Four identical spring leaves guide the platform of a flask shaker so that it circles without turning. Each stands on edge and bends sideways, with both ends held parallel.

Measured from the leaf's middle, the clamps are centred at ±140 mm and grip 30 mm of length each, with two M5 screws 8 mm either side of the clamp's centre. The clamping faces are flat for 12 mm above and below the screws' line.

Two of the leaves bend 25.4 mm to one side and back, and the other two 12.7 mm each way. Both happen up to 400 times a minute for three years, which is some 630 million cycles. The leaves also carry a 2 kg frame on edge, but not the platform, and should hardly sag under it.

The air is at up to 60 °C and may be humid, and the leaves get wiped with detergent and 70% ethanol. That makes 1,600 a year.

Fatigue decides this part. Between the clamps, 280 − 30 = 250 mm is free to bend. At 1.21 mm thick, the harder-worked leaves see 3 × 190,000 × 1.21 × 25.4 / 250² = 280 MPa, from one side only; the others see half that, both ways. Stress rises with thickness, so a 2 mm leaf would reach 463 MPa. An endurance test still has to confirm the life.

Tempered 301 stainless takes this bending and the wiping without a coating that could crack. The leaf is a flat strip, laser-cut with no bends. Its edges are polished, since a crack would start at a burr, and it is then passivated.

Standing 24 mm high, it is (24 / 1.21)² = 393 times stiffer vertically than sideways, so it holds the frame up while giving way to the motion.

The 5.2 mm holes lie wholly under the clamps, 4.4 mm in from the edge where bending peaks. At 310 mm long, the leaf ends flush with the clamps.

The model, in build123d:

```python
"""Flexure leaf."""

from build123d import *

LEAF = (310, 24, 1.21)
LEAF_END = 140
LEAF_HOLES = (-8, 8)
LEAF_HOLE = 5.2


def holes(d, points):
    with Locations(*points):
        Circle(d / 2, mode=Mode.SUBTRACT)


def slab(face, t):
    with BuildPart() as part:
        extrude(face, amount=t, dir=(0, 0, 1), clean=False)
    return part.part


def leaf_holes(d, ends):
    holes(d, [(end + x, 0) for end in ends for x in LEAF_HOLES])


with BuildSketch() as plan:
    RectangleRounded(*LEAF[:2], 2)
    leaf_holes(LEAF_HOLE, (-LEAF_END, LEAF_END))

result = slab(plan.sketch, LEAF[2])
```
